- The upright of a small stand that carries a laser mirror on a fast-moving gantry.
- Below it: an aluminium foot plate, 104 × 196, with M8 screw heads at 76 × 170 centres.
- Above it: an aluminium head plate, 125 × 130. The faces of the two plates are 260 apart.
- Mirror, block and head weigh about 5 kg, with their centre 410 above the foot plate's face.
- The gantry accelerates at 15 m/s². The mirror may tilt by no more than 0.0001 rad, since the tilt shifts the laser's focus.
- It moves with the gantry, so it should be light.
- 40 a year.

Tilt decides this piece. The mirror pushes with 5 × 15 = 75 N, 410 mm up. On an 80 × 80 × 5 tube, 260 long, that turns the upper end by about 0.00006 rad, a little over half of what is allowed. The stress is below 2 MPa and plays no part.

A square tube is equally stiff along and across the gantry, and its flat sides are easy to set square to the plates. At 80 mm it stands between the two rows of screw heads and leaves room for a key.

I choose 6061-T6 because both plates are aluminium and can be welded to it. It also weighs about 1 kg, where steel would weigh three times as much. The tube is sawn square at both ends, since those cuts set the stand's height and uprightness before welding. It has no other features.

The model, in OpenSCAD:

```openscad
// Stand tube. z is up from the underside of the foot plate, which is 10 thick, so the tube starts at z = 10.

$fn = 96;

GUIDE_35_HEIGHT = 55;
X_TRACK_Z = 1050;
PLATE_T = 25;
X_CARRIAGE_TOP = X_TRACK_Z + GUIDE_35_HEIGHT + PLATE_T;
BEAM_Z = 1550;
MIRROR_H = 120;
PILLAR_L = 75;
MIRROR_POST = [80, 80, 5];

STAND_H = BEAM_Z - MIRROR_H / 2 - PILLAR_L - X_CARRIAGE_TOP;

module rounded_rectangle(w, h, r) {
    offset(r = r)
        square([w - 2 * r, h - 2 * r], center = true);
}

// Rectangular tube (width, height, wall) with corners of twice the wall, from c[0] to c[1].
module hollow_section(size, c) {
    w = size[0];
    h = size[1];
    wall = size[2];
    translate([0, 0, c[0]])
        linear_extrude(height = c[1] - c[0])
            difference() {
                rounded_rectangle(w, h, 2 * wall);
                rounded_rectangle(w - 2 * wall, h - 2 * wall, wall);
            }
}

hollow_section(MIRROR_POST, [10, STAND_H - 15]);
```
